This is the main deck of a quadcopter; 200 a year. Datum is the craft's centre, x to the side and y to the tail.

Below it, four 5 mm arms are clamped by M3 screws from underneath at (±5.4, ±26.5) and (±16, ±29). The first four need threads in the deck; the others run on into posts that stand on it. M3 screws for the flight stack, at (±15.25, ±15.25), also need threads here. Two more posts stand at (±10, 74.5).

A video transmitter, 33.5 mm square and 16 g, is centred at y 53.5. It is held from below by M2 × 5 screws at (±10, 43.5) and (±10, 63.5), with 4 mm of thread in the unit. Their heads must not project.

Two upright capacitors, up to 10.5 mm across, pass the front edge at (±6.1, -40.4). Keep it light and cheap; acceleration reaches 9 g.

Everything here is flat and the loads are spread over many screws, so a 2 mm phenolic sheet, routed in one piece, is the cheap answer.

Two millimetres cannot hold an M3 thread, so the eight places that need one have 4.2 mm holes for press nuts. The six post positions are plain 3.2 mm holes.

The transmitter's M2 heads are countersunk 4.5 mm wide in the underside. The sinks are about 1.1 mm deep, and the screws still reach 3 mm into the unit. The plate is routed with this face up, so outline and sinks are cut in one setting.

The outline is widest, about 45 mm, over the arm roots and draws in at the waist. It runs back to y 79, behind the rear posts. The front edge stays about 1 mm clear of the capacitors. Windows in the centre and under the transmitter take out weight between the screw positions.

The model, in FreeCAD:

```python
"""Middle plate."""

import math
import FreeCAD as App
import Part
from FreeCAD import Vector

PLATE_T = 2
M2_CLEAR, M3_CLEAR = 2.2, 3.2
PRESS_NUT_HOLE = 4.2
SUNK_HEAD = 2.24  # ISO 10642: head over thread diameter
SMALL_SINK_D = 2 * SUNK_HEAD
CENTRE_POST = (16, 29)
REAR_POST = (10, 74.5)
ARM_NUT = (5.4, 26.5)
STACK = 30.5  # flight stack square, M3
MIDDLE_OUTLINE = [(0, -33), (16.5, -36, 5), (23, -24.5, 7), (20.3, -14, 6), (15.6, -8.5, 7), (15.6, 8.5, 7), (20.3, 14, 6), (23, 24.5, 7),
                  (15.2, 40, 12), (15.2, 48.8, 1), (13.8, 50, 1.3), (13.8, 54, 1.3), (15.2, 55.2, 1), (15.2, 61, 20), (18.4, 74, 4), (13.5, 79, 4), (0, 79)]
CROSS_END = [(0, 2.6, 1.5), (5.6, 9, 2.5), (5, 16.6, 3), (-5, 16.6, 3), (-5.6, 9, 2.5)]
CROSS_SIDE = [(2.6, 0, 1.5), (10, -7.4, 1.5), (10, 7.4, 1.5)]
TAIL_WINDOWS = [[(-8, 35.5, 2.5), (8, 35.5, 2.5), (0, 50.5, 2)], [(-8, 70.5, 2.5), (8, 70.5, 2.5), (0, 56.5, 2)]]
VTX_Y = 53.5
VTX_HOLES = 20


def both(x, y):
    return [(x, y), (-x, y)]


def four(x, y):
    return [(x, y), (-x, y), (-x, -y), (x, -y)]


def mirrored(half):
    """A whole outline from its half at x >= 0."""
    return [*half, *[(-c[0], *c[1:]) for c in reversed(half) if c[0]]]


def outline(corners):
    """A face of lines and tangent arcs; a corner that lies on a straight run is passed over."""
    points = [Vector(c[0], c[1], 0) for c in corners]
    turns = []
    for k, (corner, p) in enumerate(zip(corners, points)):
        back, on = (points[k - 1] - p).normalize(), (points[(k + 1) % len(points)] - p).normalize()
        half = back.getAngle(on) / 2
        radius = corner[2] if len(corner) > 2 else 0
        if half < math.pi / 2 - 1e-6:
            reach = radius / math.tan(half)
            turns.append((p + back * reach, p + (back + on).normalize() * (radius / math.sin(half) - radius), p + on * reach, radius))
    edges = []
    for (start, crown, end, radius), following in zip(turns, turns[1:] + turns[:1]):
        if radius:
            edges.append(Part.Arc(start, crown, end).toShape())
        edges.append(Part.LineSegment(end, following[0]).toShape())
    return Part.Face(Part.Wire(edges))


VTX_SCREWS = [(x, VTX_Y + y) for x, y in four(VTX_HOLES / 2, VTX_HOLES / 2)]
STACK_SCREWS = four(STACK / 2, STACK / 2)


def cross_windows():
    """Rear, left, right and front window of the centre bay."""
    end, side = outline(CROSS_END), outline(CROSS_SIDE)
    centre, axis = Vector(0, 0, 0), Vector(0, 0, 1)
    return [end, side, side.rotated(centre, axis, 180), end.rotated(centre, axis, 180)]


def holes(places, diameter):
    return [Part.makeCylinder(diameter / 2, PLATE_T, Vector(x, y, 0)) for x, y in places]


up = Vector(0, 0, PLATE_T)
plate = outline(mirrored(MIDDLE_OUTLINE)).extrude(up)
plate = plate.cut([window.extrude(up) for window in [*cross_windows(), *map(outline, TAIL_WINDOWS)]])
plate = plate.cut(holes([*four(*CENTRE_POST), *both(*REAR_POST)], M3_CLEAR))
plate = plate.cut(holes([*four(*ARM_NUT), *STACK_SCREWS], PRESS_NUT_HOLE))
plate = plate.cut(holes(VTX_SCREWS, M2_CLEAR))
sink_depth = (SMALL_SINK_D - M2_CLEAR) / 2
plate = plate.cut([Part.makeCone(SMALL_SINK_D / 2, M2_CLEAR / 2, sink_depth, Vector(x, y, 0)) for x, y in VTX_SCREWS])

result = plate
Part.show(result)
```
